A robot's driven 20 mm rear axle turns in two sealed bearings 6004 (20 x 42 x 12), held by a tube across the end of its swing arm. The bearings' outer faces are 372 mm apart. A spacer of 25 mm is clamped between the inner rings by the axle's end bolts. The axle must stay put sideways, yet these bolts must not load the balls. From the chain-side bearing's outer face, the tube carries a 5 mm motor plate at 11, shock forks centred at 66 and 306, and the arm's two members, 20 mm wide, at 131 and 241. On the chain side a rotating hub begins 5 mm beyond the bearing. A kerb puts 2.1 kN on one bearing. The axles go outdoors, 50 a year.

All the brackets are welded on, so the tube is S235. It is faced from thick-walled stock of 48 mm outside and 38 inside. Strength does not decide this: 2.1 kN on a free end of 115 mm gives about 240 N m and 37 MPa. The bearings do. Their 42 mm seats leave a 3 mm wall, and the circlip's 44.5 mm groove still leaves 1.75 mm.

Only one bearing is fixed. Away from the chain it sits between a shoulder and a circlip, and the tube runs 6 mm past it to back the groove. On the chain side the seat is 13.5 mm deep for a 12 mm ring and slightly larger in bore, so that bearing floats by 1.5 mm.

The fixed bearing's shoulder sets the stock's inside. With 40 mm it would stand only 1 mm above the seat, and the rounded corner of the ring takes 0.6 to 1 mm of that, so little or none of the ring's face would bear on it. A 6004 needs a shoulder bore of 38.8 mm at most. The 38 mm bore gives a shoulder of 2 mm and still clears the 25 mm spacer.

Welding pulls the tube out of true. The seats are therefore only roughed on the lathe and bored to size afterwards.

CAD program (build123d, mm):

```python
"""Axle tube."""

from build123d import *

B6004 = (20, 42, 12)
RING_GRIP = 0.02  # an N7 seat is so much smaller than its outer ring
BORE_CLIP_GROOVE = (44.5, 1.85)
BORE_CLIP_LAND = 6
AXLE_TUBE_D = 48
AXLE_TUBE_BORE = 38  # also the fixed bearing's shoulder, for which a 6004 allows 38.8 at most
AXLE_TUBE_L = 372
AXLE_FLOAT = 1.5  # of the chain-side bearing, at z = 0; shoulder and circlip hold the other one
UP = (Align.CENTER, Align.CENTER, Align.MIN)
CUT = Mode.SUBTRACT


def barrel(d, low, high, edge=0.5):
    """Outside contour of a plain round, both edges broken."""
    return [(d / 2 - edge, low), (d / 2, low + edge), (d / 2, high - edge), (d / 2 - edge, high)]


def bore(d, low, high, edge=0.5):
    """Inside contour of a through bore with a lead-in at each end."""
    return [(d / 2 + edge, low), (d / 2, low + edge), (d / 2, high - edge), (d / 2 + edge, high)]


def half_section(outside, inside=()):
    """The face that is revolved about z; both contours run upward."""
    points = list(outside)
    if not inside or inside[-1][1] < outside[-1][1]:
        points.append((0, outside[-1][1]))
    points += list(inside)[::-1]
    if not inside or inside[0][1] > outside[0][1]:
        points.append((0, outside[0][1]))
    return Face(Wire.make_polygon([(r, 0, z) for r, z in points]))


AXLE_TUBE_END, FLOATING_SEAT, FIXED_SEAT = AXLE_TUBE_L + BORE_CLIP_LAND, (B6004[1] + RING_GRIP, B6004[2] + AXLE_FLOAT), (B6004[1] - RING_GRIP, AXLE_TUBE_L - B6004[2])  # bore, z of its shoulder
AXLE_TUBE = (barrel(AXLE_TUBE_D, 0, AXLE_TUBE_END, 0.4),
             [*bore(FLOATING_SEAT[0], 0, AXLE_TUBE_END, 0.6)[:2], (FLOATING_SEAT[0] / 2, FLOATING_SEAT[1]), (AXLE_TUBE_BORE / 2, FLOATING_SEAT[1]),
              (AXLE_TUBE_BORE / 2, FIXED_SEAT[1]), (FIXED_SEAT[0] / 2, FIXED_SEAT[1]), *bore(FIXED_SEAT[0], 0, AXLE_TUBE_END, 0.6)[2:]])

with BuildPart() as tube:
    revolve(half_section(*AXLE_TUBE), Axis.Z)
    with Locations((0, 0, AXLE_TUBE_L)):
        Cylinder(BORE_CLIP_GROOVE[0] / 2, BORE_CLIP_GROOVE[1], align=UP, mode=CUT)

result = tube.part
```
